When a fitter sets up the machine, he moves a small swinging arm with one fingertip. Give him something to pull on, away from the moving chuck.

The arm offers a flat top. With u along the arm from its pivot and v across it, the flat covers u 19 to 42, v −17 to 17. Two screws already pass through it, an M5 at (30, 0) and an M3 at (38, 0); your part goes under their heads, which are 8.5 and 5.5 across. An air hose runs on the positive v side, so stay on the other.

Reckon with 20 N of pull across the arm. The part rides along on every stroke, so keep it light. 800 a year.

The two screws already there can hold a flat piece, so the hook is a single 2 mm blank of stainless 304. It is cut by laser and not bent at all. It needs no paint that a finger would wear off, and tumbling takes the sharp edges away.

Holes of 5.5 and 3.4 mm match the screws, and the second one stops it from turning. The hook hangs over the arm's edge on the side away from the hose, to v −29. Its mouth is 10 mm wide and opens outward along the arm; the arm's edge stands 1 mm into it and leaves 9 mm for the finger. That takes only the end of a fingertip, which is enough to pull with.

The band round the finger is 3 mm wide. With 20 N at the lip's end, 11.1 mm from the band's middle, it sees 20 × 11.1/(2 × 3²/6) = 74 MPa, a little over a third of yield.

Where the round outline meets the mouth, a plain cut would leave the lip a 51° point just where the finger goes in, and tumbling would only dull it. So that corner is rounded to a radius of 1 mm, which shortens the lip by 1.6 mm.

The part in CadQuery (millimetres):

```python
"""Hand hook. A finger hook by which the fitter moves the arm while he presses the push button that frees the drive's brake."""

import cadquery as cq

CLEAR = {2: 2.4, 3: 3.4, 4: 4.5, 5: 5.5}
GUIDE_SCREW, GUIDE_LOCK = (30, 0), (38, 0)
HOOK_AT, HOOK_R, HOOK_BAND, HOOK_T = (30, -21), 8, 3, 2


def edge_near(x, y):
    """The upright edge of the plate nearest to (x, y)."""
    return cq.selectors.NearestToPointSelector((x, y, HOOK_T / 2))


(u, v), r, gap = HOOK_AT, HOOK_R, HOOK_R - HOOK_BAND

plate = (
    cq.Workplane("XY")
    .polyline([(u - r, v), (u, v), (u + 12, v + gap), (u + 12, 6), (u - r, 6)])
    .close()
    .extrude(HOOK_T)
    .edges(edge_near(u + 12, v + gap))
    .fillet(1)
    .edges("|Z and >Y")
    .fillet(3)
)
disc = cq.Workplane("XY").center(u, v).circle(r).extrude(HOOK_T)
slot = cq.Workplane("XY").center(u + 8, v).slot2D(16 + 2 * gap, 2 * gap).extrude(HOOK_T)

hook = (
    plate.union(disc)
    .cut(slot)
    .edges(edge_near(u + r, v - gap))
    .fillet(1)  # the lip's end, where the finger goes in
)
hook = (
    hook.faces(">Z")
    .workplane(origin=(0, 0, HOOK_T))
    .pushPoints([GUIDE_SCREW])
    .hole(CLEAR[5])
    .faces(">Z")
    .workplane(origin=(0, 0, HOOK_T))
    .pushPoints([GUIDE_LOCK])
    .hole(CLEAR[3])
)

result = hook
```
